Behind the flange of a robot's reducer, an open ring-shaped space remains in its housing: 146 mm across, 42 mm deep to the housing's rear face, around a 116 mm reducer case. A filler has to close it flush against paper dust and damp cloths. Eight M5 screws on a 135 mm circle, 45° apart, hold the flange. Every second one is already in place, its 8.5 mm head standing 5 mm off the flange, and must stay reachable with a 4 mm key. The other four come in from the rear face, and their 5 kN each must reach the flange through this part. 900 are needed a year.

Four loose spacer tubes could pass on the clamping force, but would leave the space open. One full ring passes on the force and fills the space, but for two narrow gaps and four key holes.

It is turned from thick 6061-T6 tube, parted, and faced to 42 mm. The outside is 145.7 mm and the bore 117 mm, so it slides in with 0.15 mm a side at the housing and 0.5 mm at the case. That keeps cloths and coarse dirt out, but fine paper dust can pass both gaps, and it is not a water seal.

Eight equal 5.5 mm holes are drilled on the 135 mm circle. Four take the long screws. Under each head 5,000 N presses on about 33 mm², or 150 MPa, below the alloy's 276 MPa yield. The other four let the key through, and left bare they would be open to dust too. So the collar alone would miss the need to shut dust out: once all the screws are tight, silicone sealant, wiped flush, closes both ring gaps and the mouths of these four holes, about 5 mm deep. It is a neutral-cure grade, which gives off no acid to attack the metal. The collar's 0.5 mm chamfers widen both gaps by as much at the rear face, which gives the sealant room to hold. The long screws' 8.5 mm heads cover their own holes, so no opening is left there for dust. The sealant is picked out of a hole again when a key has to go in, and renewed afterwards; both rings of it are cut before the collar is drawn out.

On the flange side, four notches 10 mm wide and 6 mm deep clear the short screws' heads by 1 mm in height. They open outward, so a cutter can run in from the edge.

The model, in build123d:

```python
"""Reducer collar. Fills the seat flush with the housing block, and carries the four long screws. A key reaches the four short ones through it. Silicone sealant closes its gaps and key holes against dust once all are tight; under the long screws' heads nothing seals against water."""

import math
from build123d import *

BLOCK_T = 74
EDGE = 0.5
CLEARANCE = {2.5: 2.9, 3: 3.4, 4: 4.5, 5: 5.5, 6: 6.6, 8: 9, 10: 11}
OUTPUT_PROUD = 5                    # output face to the block
FLANGE_Z = 29
FLANGE_T = 8
MOUNT_PCD, MOUNT_M = 135, 5         # the size 110 flange has eight holes of 5.5
CASE_D = 116
SEAT_D = 146
SEAT_Z = FLANGE_Z - OUTPUT_PROUD
COLLAR_L = BLOCK_T - SEAT_Z - FLANGE_T
COLLAR_D, COLLAR_BORE = SEAT_D - 0.3, CASE_D + 1
NOTCH_W, NOTCH_DEPTH = 10, 6


def polar(r, angle):
    return r * math.cos(math.radians(angle)), r * math.sin(math.radians(angle))


def bolt_circle(pcd, count, start=0):
    return [polar(pcd / 2, start + k * 360 / count) for k in range(count)]


MOUNT_HOLES, COLLAR_HOLES = bolt_circle(MOUNT_PCD, 4), bolt_circle(MOUNT_PCD, 4, 45)


def section(*points):
    """The half section of a round piece, from (diameter, z) corners."""
    return Face(Wire.make_polygon([(d / 2, 0, z) for d, z in points]))


def ring(bore, outside, z, length):
    return section((bore, z), (outside, z), (outside, z + length), (bore, z + length))


def circles(points, d, z):
    with BuildSketch(Plane.XY.offset(z)) as sketch:
        with Locations(*points):
            Circle(d / 2)
    return sketch.sketch


def bores(points, d, z, length):
    extrude(circles(points, d, z), length, dir=(0, 0, 1), mode=Mode.SUBTRACT)


with BuildPart() as collar:
    revolve(ring(COLLAR_BORE, COLLAR_D, 0, COLLAR_L))
    chamfer(collar.edges().filter_by(GeomType.CIRCLE), EDGE)  # at the rear face, also room for the sealant
    bores(COLLAR_HOLES, CLEARANCE[MOUNT_M], 0, COLLAR_L)
    bores(MOUNT_HOLES, CLEARANCE[MOUNT_M], 0, COLLAR_L)  # for the key
    with BuildSketch():
        with PolarLocations(MOUNT_PCD / 2 + NOTCH_W / 2, len(MOUNT_HOLES)):
            SlotCenterToCenter(NOTCH_W, NOTCH_W)
    extrude(amount=NOTCH_DEPTH, mode=Mode.SUBTRACT)

result = collar.part
```
